- Carries an operator's hand torque to the pinion that turns a furnace door into its lock.
- Datum along the shaft: front face of the vessel's flange, minus toward the operator.
- Two plain bronze bushes, bore 25, at −124 to −99 and −57 to −32.
- Handle hub: bore 25, from its blind end at −151 to −125.
- Pinion: bore 25 from −32 to 42, with a plain boss up to 12 and teeth beyond, pitch radius 44.
- Torque 43 N·m in normal use, either way, less than a turn at a time. It must come apart for service.
- Dry indoor air; 12 a year.

One plain diameter suits both bushes and both hubs, so the shaft is a straight 24.95, which gives 0.05 of play in the bushes. It runs from −150, 1 mm short of the hub's floor, to 42, flush with the pinion.

The teeth push with 43/0.044 = 980 N, about 1040 N along the line of contact. They overhang the nearer bush by 59 mm, so bending there is 61 N·m, or 40 MPa. Across the pinion's pin hole it is 38,000/690 = 55 MPa. C45 has plenty in hand.

For torque I use two 8 mm cross pins, one in the middle of the handle hub at −137 and one in the pinion's boss at −10, clear of the teeth. Each sees 43,000/24.95 = 1.7 kN per shear face, or 34 MPa. Pins drive out for service, and keyways would need more cutting. The shaft is turned between chuck and centre, then reamed for the pins.

CAD program (FreeCAD, mm):

```python
"""Crank shaft."""

import FreeCAD as App
import Part
from FreeCAD import Vector

DOWEL_D = 8
X = Vector(1, 0, 0)

piece = Part.makeCylinder(24.95 / 2, 42 + 150, Vector(0, 0, -150))
piece = piece.makeChamfer(1, [e for e in piece.Edges if isinstance(e.Curve, Part.Circle)])

for z in (-137, -10):
    piece = piece.cut(Part.makeCylinder(DOWEL_D / 2, 40, Vector(-20, 0, z), X))

result = piece
Part.show(result)
```
